We need an earthed inner trough for a 400 A bus duct. It locates the insulators round four bars and bonds to earth. 2,000 a year; indoors, up to 95 °C.

Origin: front edge, centreline, on the steel floor it is fixed to.

- Three bar frames, 79.6 wide and 63.8 high, at y 69.5, 136 and 202.5, and a comb at y 27: 3.7 pegs at x ±16. Floor insulators: pegs at (-24, 106), (8, 106), (-8, 166), (24, 166).
- Outlet moulding: seat at z 65.5, M3 clinch nuts at (-46.7, 92), (-46.7, 167), (46.7, 82), (46.7, 189).
- Earth: M5 clinch nuts in the right wall at y 99.5 and 112.5, z 32. A clip straddles that wall at y 93 to 119.
- The sides run on to y -13 as guides. Each carries a shoe on 2.8 pegs at y 23 and 47, z 64 right, 12.5 left.
- A cap, 10 long, drops over the sides at y 27, its underside at z 70.
- Four 3.2 blind rivets fix the trough to the steel floor, at (-33.5, 50), (33.5, 50), (33.5, 82) and (-33.5, 190).

Steel flanges stand at x ±54.5; inside the right one lies an earth bar, from x 51.5. Fault forces close inside the frames.

A trough with two flanges is a sheet part, so I cut it by laser from 1.5 mm aluminium 5052, which folds at a 1.5 radius, and tin it for the bolted earth joint.

The walls stand 80 apart inside and back the 79.6 frames with 0.2 each side. Their flanges turn out at z 65.5 as the outlet's seat and end at x 51.2, clear of the earth bar. They begin only at y 66; in front of them the flat walls run on past the floor as tongues, with chamfered corners. A notch in each tongue locates the cap.

Peg holes are 4 in the floor and 3 in the tongues. The right wall's top and its flange are cut away from y 92.5 to 119.5, which leaves the clip 0.5 at each side. The nut holes in the flanges lie near the bends, so they are drilled after folding, in a jig.

CAD program (CadQuery, mm):

```python
"""Earth casing. Its y is the brief's less 20, and its z the brief's plus 11."""

from math import cos, radians, sin
import cadquery as cq

SHEET = 1.5
BEND_R = 1.5
BEND_OUT = BEND_R + SHEET
BEND_MID = BEND_R + SHEET / 2
WIDTH = 142
HEIGHT = 82
FOOT_Z = 8  # underside of the steel housing
TOP_Z = FOOT_Z + HEIGHT
RAIL_START = -20
STAKE_HOLE = 3
CLINCH_HOLE = {3: 4.2, 4: 5.4, 5: 6.4}
PITCH = 16
BAR_XS = [(pole - 1.5) * PITCH for pole in range(4)]  # L1, L2, L3, N
FACE_Z = TOP_Z - SHEET  # top of the housing's upper panel
FLOOR_Z = FOOT_Z + 2 * SHEET  # top of the steel floor
RAMP_L = 24.5
RAMP_ANGLE = 8
RAMP_DROP = RAMP_L * sin(radians(RAMP_ANGLE)) + 2 * BEND_MID * (1 - cos(radians(RAMP_ANGLE)))
EARTH_Z = (FOOT_Z + 7, TOP_Z - 7)
CASING_X = 40  # inner face of the walls
CASING_OUT = CASING_X + SHEET
CASING_FLOOR = FLOOR_Z + SHEET
CASING_TOP, CASING_FLANGE_X, CASING_END = FOOT_Z + 68.5, 51.2, 188
CASING_FLANGE_START, CASING_RELIEF = 46, 3
CASING_RIVET_HOLE = 3.3
CASING_RIVET_X = 33.5
CASING_RIVETS = [(side * CASING_RIVET_X, y) for side, ys in ((-1, (30, 170)), (1, (30, 62))) for y in ys]  # only where the bar beside them is insulated
TONGUE_TIP, TONGUE_Z, TONGUE_CHAMFER = -33, (FOOT_Z + 7.5, EARTH_Z[1]), 4
SHOE_H = 13
SHOE_TAIL_H = 10
SHOE_PEG_YS, SHOE_PEG_DROP = (36, 60), SHOE_H - SHOE_TAIL_H / 2
WALL = 2.5
PEG_HOLE = 4
PEG_PITCH = 32
SPACER_Y = 7
CAP_L = 10
CAP_TOP = FACE_Z - SHEET - RAMP_DROP
CAP_PLAY = 0.2
OUTLET_Y = 116
ROW_Y = 30  # each row of pockets, from the outlet's middle
SUPPORT_PITCH = 66.5
SUPPORT_YS = [OUTLET_Y + k * SUPPORT_PITCH for k in (-1, 0, 1)]
SCREW_D = 3
SCREW_X = 46.7  # between the deck and the flange's edge
OUTLET_SCREWS = [(-SCREW_X, -44), (-SCREW_X, 31), (SCREW_X, -54), (SCREW_X, 53)]  # from the outlet's middle
CLIP_Y = (73, 99)
CLIP_PLAY = 0.5
CLIP_ROOM_Y = (CLIP_Y[0] - CLIP_PLAY, CLIP_Y[1] + CLIP_PLAY)
BOND_D = 5
BOND_Y = sum(CLIP_Y) / 2
BOND_Z = FOOT_Z + 35
BOND_PITCH = 13
BONDS = [(BOND_Y + side * BOND_PITCH / 2, BOND_Z) for side in (-1, 1)]
TAP_YS = [OUTLET_Y - ROW_Y, OUTLET_Y + ROW_Y] * 2  # by pole


def patch(plane, us, vs):
    """A rectangle between two values on each axis of the plane."""
    return cq.Workplane(plane).moveTo(us[0], vs[0]).rect(us[1] - us[0], vs[1] - vs[0], centered=False)


def circles(plane, places, diameter):
    return cq.Workplane(plane).pushPoints(places).circle(diameter / 2)


def about(middle, size):
    return middle - size / 2, middle + size / 2


def shoe_holes(side):
    """The right tongue carries its shoe on top and the left one below."""
    z = TONGUE_Z[1] - SHOE_PEG_DROP if side > 0 else TONGUE_Z[0] + SHOE_PEG_DROP
    return [(TONGUE_TIP + y, z) for y in SHOE_PEG_YS]


def casing_peg_holes():
    """For the comb and the frames, and for the floor insulators."""
    return [(x, y) for y in [SPACER_Y, *SUPPORT_YS] for x in about(0, PEG_PITCH)] + list(zip(BAR_XS, TAP_YS))


def casing_screw_holes():
    return [(x, OUTLET_Y + y) for x, y in OUTLET_SCREWS]


def tongue_corners():
    """The wall in front of its flange, with the notch that locates the spacer cap."""
    (low, high), back = TONGUE_Z, CASING_FLANGE_START - CASING_RELIEF
    notch_near, notch_far = about(SPACER_Y, CAP_L + 2 * CAP_PLAY)
    return [(TONGUE_TIP + TONGUE_CHAMFER, low), (back, low), (back, high), (notch_far, high), (notch_far, CAP_TOP - WALL), (notch_near, CAP_TOP - WALL),
            (notch_near, high), (TONGUE_TIP + TONGUE_CHAMFER, high), (TONGUE_TIP, high - TONGUE_CHAMFER), (TONGUE_TIP, low + TONGUE_CHAMFER)]


# Half of the folded section, mirrored
casing = (
    cq.Workplane("XZ", origin=(0, CASING_END, 0))
    .moveTo(0, FLOOR_Z)
    .hLineTo(CASING_OUT - BEND_OUT)
    .tangentArcPoint((BEND_OUT, BEND_OUT))
    .vLineTo(CASING_TOP - BEND_OUT)
    .tangentArcPoint((BEND_R, BEND_R))
    .hLineTo(CASING_FLANGE_X)
    .vLineTo(CASING_TOP)
    .hLineTo(CASING_X + BEND_OUT)
    .tangentArcPoint((-BEND_OUT, -BEND_OUT))
    .vLineTo(CASING_FLOOR + BEND_R)
    .tangentArcPoint((-BEND_R, -BEND_R))
    .hLineTo(0)
    .close()
    .extrude(CASING_END - RAIL_START)
    .mirror("YZ", union=True)
)
casing = casing.cut(
    patch("YZ", (RAIL_START, CASING_FLANGE_START), (CASING_TOP - BEND_OUT - SHEET, TOP_Z)).extrude(WIDTH, both=True)
)
for side, x in ((-1, -CASING_OUT), (1, CASING_X)):
    tongue = cq.Workplane("YZ").polyline(tongue_corners()).close().extrude(SHEET)
    holes = circles("YZ", shoe_holes(side), STAKE_HOLE).extrude(SHEET)
    casing = casing.union(tongue.translate((x, 0, 0))).cut(holes.translate((x, 0, 0)))
casing = (
    casing
    .cut(circles("XY", CASING_RIVETS, CASING_RIVET_HOLE).extrude(CASING_FLOOR))
    .cut(circles("XY", casing_peg_holes(), PEG_HOLE).extrude(CASING_FLOOR))
    .cut(circles("XY", casing_screw_holes(), CLINCH_HOLE[SCREW_D]).extrude(TOP_Z))
    # The earth clip straddles the right wall
    .cut(patch("YZ", CLIP_ROOM_Y, (CASING_TOP - BEND_OUT - SHEET, TOP_Z)).extrude(WIDTH))
    .cut(circles("YZ", BONDS, CLINCH_HOLE[BOND_D]).extrude(WIDTH))
)

result = casing
```
